Design the plate that leads flux from a ring magnet stack into a vacuum gauge's 29 mm steel tube. Each gauge has one at either end of the stack: 6,000 a year.

Heights count outwards from the magnet's end face.

- **Magnet:** 60 mm outside, 32 mm bore as fired; at most 0.77 mWb.
- **Casing:** 62.5 mm inside, inner corner radius 1.5 mm. Its 0.5 mm lip starts at 1.75 mm and has a 54.3 mm opening.
- **Lower end:** the tube's 30 mm neck comes in from outside and ends in a shoulder at 4.25 mm, which carries the stack. A retaining clip lies against the plate at 6.25 mm. Its M4 screw, 23 mm off the axis, reaches 4 mm in; the clip holds the plate down with roughly 75 N.
- **Upper end:** the electronics head rests at 6.25 mm, its 54.4 mm skirt round the plate. Cable pull tips it with 50 N × 57 mm = 2.9 N·m.

The stack slides off by hand for cleaning. Indoor air; bake-out at 150 °C.

Flux crowds together on its way inwards, so the bore and the way into it are the sections to check. A 31 mm recess, 2 mm deep, takes the neck and would leave only 3.8 mm of bore between chamfers: 0.77 mWb / (π × 29.1 × 3.8 mm²) = 2.2 T, too much for mild steel. A spigot 2 mm high on the magnet side restores the length to 5.8 mm and brings this to 1.45 T. The tightest section is then the 4.25 mm between the recess's corner and the spigot's root: 0.77 mWb / (π × 31.1 × 4.25 mm²) = 1.85 T. That is near the 2 T or so at which mild steel saturates, but still below it, and only over a few millimetres, so I accept it.

The spigot also centres the magnet. At 31.2 mm it leaves 0.4 mm all round for the as-fired bore.

Outside, a 54 mm step passes through the casing's opening and gives the head a broad seat. The 62.3 mm rim behind it is caught by the lip, and its 1.5 mm radius follows the casing's corner.

One shape serves both ends; the upper plate leaves its recess and M4 thread unused. The thread goes right through, so the tap runs out freely.

All but that thread is round, so I turn it from free-cutting steel 11SMnPb30. Nickel plating keeps off rust, and the 29.1 mm bore leaves room for it on the tube.

The model, in FreeCAD:

```python
"""Pole plate; here heights count from its outer face towards the magnet, whose end face is at 6.25."""

import FreeCAD as App
import Part
from FreeCAD import Vector

EDGE = 0.3  # broken edges of turned pieces
M4 = 4
NECK_D = 30
COLLAR_H, COLLAR_ROOM = 2, NECK_D + 1  # the neck's end stands in a recess of the magnet unit
TUBE_D = 29
CASING_D, CASING_H, CASING_R = 63.5, 24.5, 2
STEP_D, STEP_H = 54, 4
CASING_T = 0.5
MAGNETS = 2
MAGNET_BORE = 32
MAGNET_H = 10
PLATE_D, PLATE_BORE = CASING_D - 2 * CASING_T - 0.2, TUBE_D + 0.1
SPIGOT_D, SPIGOT_H = MAGNET_BORE - 0.8, 2  # centres a ring whose bore is as fired
UNIT_H = CASING_H + 2 * STEP_H
PLATE_H = (UNIT_H - MAGNETS * MAGNET_H) / 2
CLIP_SCREW_Y = 23


def rims(shape, *places):
    """The circular edges at the given (diameter, height)."""
    return [e for e in shape.Edges if isinstance(e.Curve, Part.Circle) for d, z in places if abs(2 * e.Curve.Radius - d) + abs(e.Curve.Center.z - z) < 0.01]


ledge, top = STEP_H + CASING_T, PLATE_H + SPIGOT_H
plate = Part.makeCylinder(STEP_D / 2, ledge)
plate = plate.fuse(Part.makeCylinder(PLATE_D / 2, PLATE_H - ledge, Vector(0, 0, ledge)))
plate = plate.fuse(Part.makeCylinder(SPIGOT_D / 2, top)).removeSplitter()
plate = plate.cut(Part.makeCylinder(PLATE_BORE / 2, top + 2, Vector(0, 0, -1)))
plate = plate.cut(Part.makeCylinder(COLLAR_ROOM / 2, COLLAR_H + 1, Vector(0, 0, -1))).removeSplitter()
plate = plate.makeFillet(CASING_R - CASING_T, rims(plate, (PLATE_D, ledge)))
plate = plate.makeChamfer(EDGE, rims(plate, (STEP_D, 0), (COLLAR_ROOM, 0), (SPIGOT_D, top), (PLATE_BORE, top)))
plate = plate.makeChamfer(EDGE / 2, rims(plate, (PLATE_BORE, COLLAR_H)))
plate = plate.cut(Part.makeCylinder(M4 / 2, top + 2, Vector(0, CLIP_SCREW_Y, -1)))

result = plate
Part.show(result)
```
